Two of these join a seat pan to its hinge arms, one a side; 24,000 a year. Zero is the hinge pin's axis, in the middle of the arm's 4 mm thickness; x forward, z up, seat level.

The arm offers two edges to fix to: a level one at z -16, from x -77 to -40, and one that rises from there, leaning back 7°. The pan sits in the corner above and behind them. Its M8 bolts are at (-69, -23) through the underside, and through the front face at y -19, 32.7 mm up the slope from the corner where the two edges meet. The pan's holes scatter by 2 mm, fore and aft and in height.

Each side can take 800 N down or 1,000 N fore and aft. A fixed upright stands at y -6.5 to -2.5; its back edge runs from about x -20, z 10 down to x -37, z -51. Clear it as the seat tips 60° forward. Rain gets everywhere.

The pan's corner asks for an angle: a level foot and a back that leans 7°, in 3 mm S235, stamped and bent with a 4 mm inside radius. Bare, it would rust in the rain, so it is painted once it is welded to the arm.

The foot's bolt stands 21 mm out from the arm's face. A flat foot alone, about 40 mm long, would see 800 × 21 / (40 × 3² / 6) = 280 MPa, over the steel's 235. The back, 47 mm high, stands on edge to that load and stiffens the foot, so 3 mm is enough.

The piece reaches from y = -36 to 4. The short side covers the arm's thickness and leaves a ledge for a weld.

Both holes are slots, 9 × 14 mm: fore and aft in the foot, up and down in the back. They take up the pan's scatter. The free corners are well rounded, because hands reach past them when the seat is tipped.

The model, in FreeCAD:

```python
"""Seat angle."""

import FreeCAD as App
import Part
from FreeCAD import Vector
from math import cos, radians, sin, tan

BOLT_HOLE = 9
ANGLE_T, ANGLE_R, ANGLE_CORNER, ANGLE_Y, ANGLE_TOE, ANGLE_H, ANGLE_LEAN = 3, 4, (-40, -16), (-36, 4), -83, 47, 7
SLOT_L, FOOT_SLOT, BACK_SLOT = 14, (-69, -23), (-19, 31)  # for M8 seat bolts; heights up the back count from where the middles of the sheet meet, 1.7 up the slope from the arm's corner


def profile(plane, t, *corners):
    """A plate t thick about the plane, with (x, y) corners; a third number rounds that corner."""
    points = [Vector(c[0], c[1], -t / 2) for c in corners]
    plate = Part.Face(Part.makePolygon(points + points[:1])).extrude(Vector(0, 0, t))
    for corner in corners:
        if len(corner) > 2:
            middle = Vector(corner[0], corner[1], 0)
            edge = min(plate.Edges, key=lambda e: e.CenterOfMass.distanceToPoint(middle))
            plate = plate.makeFillet(corner[2], [edge])
    plate.Placement = plane
    return plate


(x, z), (y0, y1), h = ANGLE_CORNER, ANGLE_Y, ANGLE_T / 2
lean, flat = radians(ANGLE_LEAN), ANGLE_R + 2 * ANGLE_T
x -= h * tan(radians(45 + ANGLE_LEAN / 2))
side = App.Placement(Vector(0, (y0 + y1) / 2, 0), App.Rotation(Vector(1, 0, 0), 90))
foot = App.Placement(Vector(0, 0, z + h), App.Rotation())
back = App.Placement(
    Vector(x, 0, z + h),
    App.Rotation(Vector(0, 1, 0), Vector(-sin(lean), 0, cos(lean)), Vector(cos(lean), 0, sin(lean))),
)

# the bend, with the middle of its upper end at (top_x, top_z)
top_x, top_z = x - flat * sin(lean), z + h + flat * cos(lean)
angle = profile(
    side,
    y1 - y0,
    (x - flat, z),
    (*ANGLE_CORNER, ANGLE_R + ANGLE_T),
    (top_x + h * cos(lean), top_z + h * sin(lean)),
    (top_x - h * cos(lean), top_z - h * sin(lean)),
    (2 * x - ANGLE_CORNER[0], z + ANGLE_T, ANGLE_R),
    (x - flat, z + ANGLE_T),
)
angle = angle.fuse(
    profile(
        foot,
        ANGLE_T,
        (x - flat, y0),
        (x - flat, y1),
        (ANGLE_TOE + 9, y1, 12),
        (ANGLE_TOE - 2, FOOT_SLOT[1] + 3, 22),
        (ANGLE_TOE + 4, y0, 6),
    )
)
angle = angle.fuse(
    profile(
        back,
        ANGLE_T,
        (y0, flat),
        (y1, flat),
        (y1, ANGLE_H - 12, 8),
        (BACK_SLOT[0] + 10, ANGLE_H, 14),
        (BACK_SLOT[0] - 11, ANGLE_H, 11),
        (y0, 2 * flat, 20),
    )
)

r, end = BOLT_HOLE / 2, (SLOT_L - BOLT_HOLE) / 2
outline = [
    Part.LineSegment(Vector(-end, -r, 0), Vector(end, -r, 0)),
    Part.Arc(Vector(end, -r, 0), Vector(end + r, 0, 0), Vector(end, r, 0)),
    Part.LineSegment(Vector(end, r, 0), Vector(-end, r, 0)),
    Part.Arc(Vector(-end, r, 0), Vector(-end - r, 0, 0), Vector(-end, -r, 0)),
]
for plane, middle, turn in ((foot, FOOT_SLOT, 0), (back, BACK_SLOT, 90)):
    slot = Part.Face(Part.Wire([c.toShape() for c in outline])).extrude(Vector(0, 0, ANGLE_T))
    slot.Placement = plane.multiply(
        App.Placement(Vector(middle[0], middle[1], -h), App.Rotation(Vector(0, 0, 1), turn))
    )
    angle = angle.cut(slot)

result = angle.removeSplitter()
Part.show(result)
```
